One bush design has to serve three places in a servo's aluminium gear case, so we need 15,000 a year.

Every seat is a blind hole 3.5 mm across and 3.35 mm deep. Measured from the face round the hole:

- Place 1 holds the foot of a fixed steel pin, 2.02 mm across, pressed in. A gear turns on the pin and must ride 0.25 mm above the face. The pin pushes sideways with up to 220 N and also tries to tilt.
- Place 2 steadies the tip of that pin, 1.99 mm across, with up to 260 N sideways. A gear's end lies 0.4 mm from the face and needs 0.15 mm of float.
- Place 3 carries a turning spindle of 1.99 mm: up to 90 N at stall, and about a fifth of that at 1,120 rpm. The gear's end lies as in place 2.

Steel gear ends must not rub on the aluminium. The gears and the spindle run in grease.

Two of the three bores only hold a pin still; the turning spindle decides the material. Phosphor bronze runs well on hardened steel in grease and is strong enough to grip a pressed pin.

The body is 3.52 mm across, a 0.02 mm press in the 3.5 mm seat, and 3.2 mm long, so it never bottoms. Its end has a slim taper, 0.5 mm long, that starts it straight and clears the foot of the hole. A flange 4.2 mm across and 0.25 mm thick takes the gears' ends: it sets the riding height in place 1 and leaves the 0.15 mm float in the others.

The bore is 2 mm through, with a small chamfer at its mouth. The tilting pin in place 1 loads it hardest: I estimate 220 MPa at the edge, to be tested.

The bush is turned and reamed from bar. Pressing closes the bore, so it is lapped back to size in place.

The part in CadQuery (millimetres):

```python
"""Pin bush."""

import cadquery as cq

STUB_LEAD = 0.2
PIN_HOLE_D = 2
BUSH_D, BUSH_L, FLANGE_D, FLANGE_T = 3.5, 3.2, 4.2, 0.25
BUSH_GRIP = 0.02
BUSH_MOUTH = 0.1
BUSH_LEAD = 0.5  # clears the unreamed foot of its seat

bore_r = PIN_HOLE_D / 2
seat_r = (BUSH_D + BUSH_GRIP) / 2
flange_r = FLANGE_D / 2

result = (
    cq.Workplane("XZ")
    .polyline([
        (bore_r, -BUSH_L),
        (seat_r - STUB_LEAD, -BUSH_L),
        (seat_r, -BUSH_L + BUSH_LEAD),
        (seat_r, 0),
        (flange_r, 0),
        (flange_r, FLANGE_T),
        (bore_r + BUSH_MOUTH, FLANGE_T),
        (bore_r, FLANGE_T - BUSH_MOUTH),
    ])
    .close()
    .revolve(360, (0, 0), (0, 1))
)
```
